Needed: the fixed half of a side door hinge, two per robot, 400 a year, in a damp bay.
Datum: midpoint of the door's vertical axis; x inboard, y aft, z up.
- Chassis post: flat face at y 27, with M4 screws at x 15, z ±46.
- Door leaf: 136 tall on the axis, turning on a 6 mm shoulder screw at each end.
- At 70° open, heels on the leaf arrive facing forward at y −11, x 8 to 20, z ±52 to ±64. The bracket stops them there.
- The closed door's inner face passes at x −8 at mid-height and x −7 level with the leaf's ends.
- The open door may be shoved with 20 N, 268 from the axis.

Post, pivots and stops lie round a C, so one strip of 3 mm stainless 304 folds into all of them. The back lies on the post, two arms reach forward to the axis, and a 22 mm lip turns inward at the end of each arm to stop the door. Stainless needs no coating that the heels would chip.

The arm faces are 137 mm apart, half a millimetre clear at each end of the leaf. Each arm ends in a rounded nose about the 6.3 mm pivot hole, which stays just inside the closed door.

The shove makes 5.4 N m. At 16 mm from the axis, over two lips, that is 170 N each. It acts about 10.5 mm from the arm on a lip 13 mm wide: 170 × 10.5 / 19.5 mm³ = 92 MPa, less than half of yield. Tumbling takes the edges off.

The model, in build123d:

```python
"""Hinge bracket. Drawn about the door's axis, with +x toward the middle of the robot."""

import math
from build123d import *

DOOR_PIVOT = (-312, 245)
DOOR_LOW = 168
DOOR_HIGH = 304
DOOR_LIP = 11
SHEET = 3
POST_Y = 272
HINGE_SCREW_X, HINGE_SCREW_ZS = 297, (190, 282)
CUT, KEEP = Mode.SUBTRACT, Mode.INTERSECT
UP = (0, 0, 1)
FORE = (0, -1, 0)


def rod(at, way, d, length):
    return Solid.make_cylinder(d / 2, length, Plane(at, z_dir=way))


def outline(corners):
    """A face through corners (x, y) or (x, y, radius)."""
    face = Face(Wire.make_polygon([corner[:2] for corner in corners]))
    for x, y, radius in (corner for corner in corners if len(corner) == 3):
        face = face.fillet_2d(radius, [min(face.vertices(), key=lambda v: math.hypot(v.X - x, v.Y - y))])
    return face


def folded(path, t, radius=None):
    """The section of a bent sheet that lies left of the path."""
    ways = [(Vector(b[:2]) - Vector(a[:2])).normalized() for a, b in zip(path, path[1:])]
    near, far = [], []
    for point, a, b in zip(path, ways[:1] + ways, ways + ways[-1:]):
        across = Vector(point[:2]) + Vector(UP).cross(a + b) * (t / (1 + a.dot(b)))
        r, turn = point[2] if len(point) == 3 else radius or t, a.cross(b).Z
        near.append((*point[:2], r + t * (turn > 0)) if turn else point[:2])
        far.append((across.X, across.Y, r + t * (turn < 0)) if turn else (across.X, across.Y))
    return outline(near + far[::-1])


half, back, lip = (DOOR_HIGH - DOOR_LOW) / 2 + 0.5 + SHEET, POST_Y - DOOR_PIVOT[1], -DOOR_LIP - SHEET
with BuildPart() as bracket:
    with BuildSketch(Plane.YZ.offset(-7)):
        add(folded(((lip, 22 - half), (lip, -half), (back, -half), (back, half), (lip, half), (lip, half - 22)), SHEET, 4))
    extrude(amount=32)
    with BuildSketch():
        add(outline(((-6.4, -6.4, 6.3), (12, -6.4), (12, lip - 1), (25, lip - 1), (25, back), (6, back), (6, 6.4, 2), (-6.4, 6.4, 6.3))))
    extrude(amount=half, both=True, mode=KEEP)
    add(rod((0, 0, -half), UP, 6.3, 2 * half), mode=CUT)
    add([rod((-DOOR_PIVOT[0] - HINGE_SCREW_X, back, z - (DOOR_HIGH + DOOR_LOW) / 2), FORE, 4.5, SHEET) for z in HINGE_SCREW_ZS], mode=CUT)

result = bracket.part
```
